Each driven wheel of an 80 kg robot rides on a swing arm that turns on a 16 mm pin under the steel floor plate. Two of these parts, one on each side of the arm, hold the pin.

Measured from the pin's axis:
- The plate's flat underside is 65 mm above. The plate is 3 mm thick, and its cut-out for the wheel begins 23 mm behind the axis.
- The floor is 65 mm below; keep at least 35 mm of ground clearance.
- Shims of 22 mm outside diameter run against the face next to the arm.
- The worst load on one part is 1,050 N fore and aft, when the motor gives its peak torque while the tyre scrubs sideways, with 90 N sideways.
- Both bores of a pair must line up, so that the arm swings freely.

The place is dusty and sometimes wet from floor cleaning. The yearly need is 240.

Because the load is mostly fore and aft, I set a flat plate on edge along that direction. It is laser cut from 6 mm S235 and welded by its top edge to the floor plate.

The plate is 40 mm wide and ends in a half round about the pin. That leaves 12 mm of steel round the bore, covers the 22 mm shim and keeps 45 mm above the floor.

At the weld, 1,050 N × 65 mm = 68 N m acts on 6 × 40²/6 = 1,600 mm³, which is 43 MPa. Sideways, 90 N × 65 mm on 240 mm³ gives 24 MPa. In the bore the pin presses with 1,050/(16 × 6) = 11 MPa.

The floor plate itself is too weak for this load. Its 3 mm steel ends 3 mm behind the lug, and even a strip 100 mm wide would see 68,250/(100 × 3²/6) = 455 MPa, while S235 yields at 235 MPa. I therefore ask the frame's designer to add a channel of S235, 40 mm wide, 30 mm high and 3 mm thick, on each side before the frame is made. It is welded across the top of the floor plate, over both lugs, from the frame's side wall to the shell rail 190 mm away. Its two webs stand over the lug's ends, 37 mm apart, and take 68,250/37 = 1,845 N each. That gives at most (1,845 × 190/4)/(3 × 30²/6) = 195 MPa. The motor's lead crosses the channel beside the side wall, level with its top, so I ask the wiring's designer to lay it 6 mm higher to clear it. The lug is drawn as wide as the channel, so that its ends bear on the webs.

Welding pulls the plates out of line. The 16 mm bore is therefore finished last, with each pair reamed together on the frame. The outline is symmetrical, so there are no left and right pieces.

CAD program (CadQuery, mm):

```python
"""Pivot lug. Its origin is on the pivot; its y runs up to the floor plate and its z along the pin."""

import cadquery as cq

FLOOR_Z = 130
WHEEL_D = 200
AXLE_Z = WHEEL_D / 2
PIN_D = 16
PIVOT_DROP = 35
PIVOT_Z = AXLE_Z - PIVOT_DROP  # low, so that driving and braking change the wheel's load by only half their force
LUG_T = 6
LUG_W = 40  # as wide as the channel on the floor plate, whose webs stand over the lug's ends

lug = (
    cq.Workplane("XY")
    .moveTo(-LUG_W / 2, 0)
    .threePointArc((0, -LUG_W / 2), (LUG_W / 2, 0))
    .lineTo(LUG_W / 2, FLOOR_Z - PIVOT_Z)
    .lineTo(-LUG_W / 2, FLOOR_Z - PIVOT_Z)
    .close()
    .moveTo(0, 0)
    .circle(PIN_D / 2)
    .extrude(LUG_T)
)

result = lug
```
